This piece carries an auger's shaft above a vehicle rack and turns about a vertical stud. Datum: the stud's axis and the underside of the piece.

- Stud 7.94 mm; its nut, 12.7 mm across flats, clamps from above. A 50.8 mm washer lies below.
- Bolt heads around it reach 2.4 mm above the datum, 36.7 mm from the axis. It must turn past them.
- The shaft, 22 to 32 mm, lies level, crossing above the stud. It drops in from above. A soft sleeve, 2.5 mm thick, covers the seat; the lowest point of the covered seat is at 133 mm. The sleeve is pushed on from above, can stretch 15%, and must stay on.
- A strap's 6.35 mm screw passes through at 111 mm height, 14.5 mm left of centre. Keep a matching place on the right.

Loads at the shaft: 470 N down, 235 N sideways, 157 N along it. Salt and frost. 6,000 a year.

An L of 5 mm S355 does this with one blank and one bend, then powder coat. The foot is 62 mm across, so it covers the washer. Its flat runs 15.5 mm from the axis before the bend, 8 mm beyond the nut's corners. The bend, of 6.5 mm inside radius, lifts the heel's corners, which pass the chamfered corners of the bolt heads by about 1.6 mm.

The leg is 54 mm wide. Its top is a fork: a saddle of 15.5 mm radius, with its bottom at 130.5 mm to leave room for the sleeve, and flanks leaning 7.4 degrees that stop the thicker shafts. A 32 mm shaft bears about 167 mm up, so 157 N along it gives 26 N m and 115 MPa in the leg, against 355. Wedged down without friction, it bends the prongs to about 300 MPa, which needs a test.

The prongs flare from 54 to 62 mm at their rounded tips. The sleeve stretches over them and closes behind.

The part in FreeCAD (millimetres):

```python
"""Upright."""

from math import asin, atan2, cos, hypot, sin, sqrt

import FreeCAD as App
import Part
from FreeCAD import Vector

T = 5  # the edges are drawn square, without the roll that the die gives them
HOLE_D = 8.5
FOOT_D, LEG_WIDTH, LEG_FRONT, BEND_R = 62, 54, 22, 6.5
LEG_BACK = LEG_FRONT + T
ANCHOR_SPAN, ANCHOR_Z = 29, 111
FORK_Z = 122.5
TIP_X, TIP_Z, TIP_R = 25.5, 179.5, 5.5  # the steel prongs inside the cover
SADDLE_Z, SADDLE_R = 146, 15.5


def line(a, b):
    return Part.LineSegment(a, b).toShape()


def arc(a, b, c):
    return Part.Arc(a, b, c).toShape()


def fork_outline():
    """Both prongs and the saddle. The flanks are tangent to the tips and to the saddle."""
    flare = (TIP_X - LEG_WIDTH / 2, TIP_Z - FORK_Z)
    mouth = (TIP_X, TIP_Z - SADDLE_Z)
    outer = atan2(*flare) + asin(TIP_R / hypot(*flare))
    inner = atan2(*mouth) - asin((TIP_R + SADDLE_R) / hypot(*mouth))

    # ends of the flanks on the +X side
    x1, z1 = TIP_X + TIP_R * cos(outer), TIP_Z - TIP_R * sin(outer)
    x2, z2 = TIP_X - TIP_R * cos(inner), TIP_Z + TIP_R * sin(inner)
    x3, z3 = SADDLE_R * cos(inner), SADDLE_Z - SADDLE_R * sin(inner)

    def p(x, z):
        return Vector(x, LEG_BACK, z)

    return Part.Wire([
        line(p(LEG_WIDTH / 2, FORK_Z), p(x1, z1)),
        arc(p(x1, z1), p(TIP_X, TIP_Z + TIP_R), p(x2, z2)),
        line(p(x2, z2), p(x3, z3)),
        arc(p(x3, z3), p(0, SADDLE_Z - SADDLE_R), p(-x3, z3)),
        line(p(-x3, z3), p(-x2, z2)),
        arc(p(-x2, z2), p(-TIP_X, TIP_Z + TIP_R), p(-x1, z1)),
        line(p(-x1, z1), p(-LEG_WIDTH / 2, FORK_Z)),
        line(p(-LEG_WIDTH / 2, FORK_Z), p(LEG_WIDTH / 2, FORK_Z)),
    ])


# round foot, up to where it is as wide as the leg
foot_y = sqrt((FOOT_D / 2) ** 2 - (LEG_WIDTH / 2) ** 2)
foot_right = Vector(LEG_WIDTH / 2, foot_y, 0)
foot_left = Vector(-LEG_WIDTH / 2, foot_y, 0)
foot_wire = Part.Wire([
    arc(foot_right, Vector(0, -FOOT_D / 2, 0), foot_left),
    line(foot_left, foot_right),
])
foot = Part.Face(foot_wire).extrude(Vector(0, 0, T))

# bent strip, from the middle of the foot to the fork
bend_y, bend_z = LEG_FRONT - BEND_R, T + BEND_R  # centre of the bend
outer_mid = (T + BEND_R) * sqrt(0.5)
inner_mid = BEND_R * sqrt(0.5)


def leg_point(y, z):
    return Vector(-LEG_WIDTH / 2, y, z)


leg_wire = Part.Wire([
    line(leg_point(0, 0), leg_point(bend_y, 0)),
    arc(
        leg_point(bend_y, 0),
        leg_point(bend_y + outer_mid, bend_z - outer_mid),
        leg_point(LEG_BACK, bend_z),
    ),
    line(leg_point(LEG_BACK, bend_z), leg_point(LEG_BACK, FORK_Z)),
    line(leg_point(LEG_BACK, FORK_Z), leg_point(LEG_FRONT, FORK_Z)),
    line(leg_point(LEG_FRONT, FORK_Z), leg_point(LEG_FRONT, bend_z)),
    arc(
        leg_point(LEG_FRONT, bend_z),
        leg_point(bend_y + inner_mid, bend_z - inner_mid),
        leg_point(bend_y, T),
    ),
    line(leg_point(bend_y, T), leg_point(0, T)),
    line(leg_point(0, T), leg_point(0, 0)),
])
leg = Part.Face(leg_wire).extrude(Vector(LEG_WIDTH, 0, 0))

fork = Part.Face(fork_outline()).extrude(Vector(0, -T, 0))

foot_hole = Part.makeCylinder(HOLE_D / 2, T)
anchor_holes = [
    Part.makeCylinder(HOLE_D / 2, T, Vector(x, LEG_BACK, ANCHOR_Z), Vector(0, -1, 0))
    for x in (-ANCHOR_SPAN / 2, ANCHOR_SPAN / 2)
]

result = foot.multiFuse([leg, fork])
for hole in [foot_hole] + anchor_holes:
    result = result.cut(hole)
result = result.removeSplitter()

Part.show(result)
```
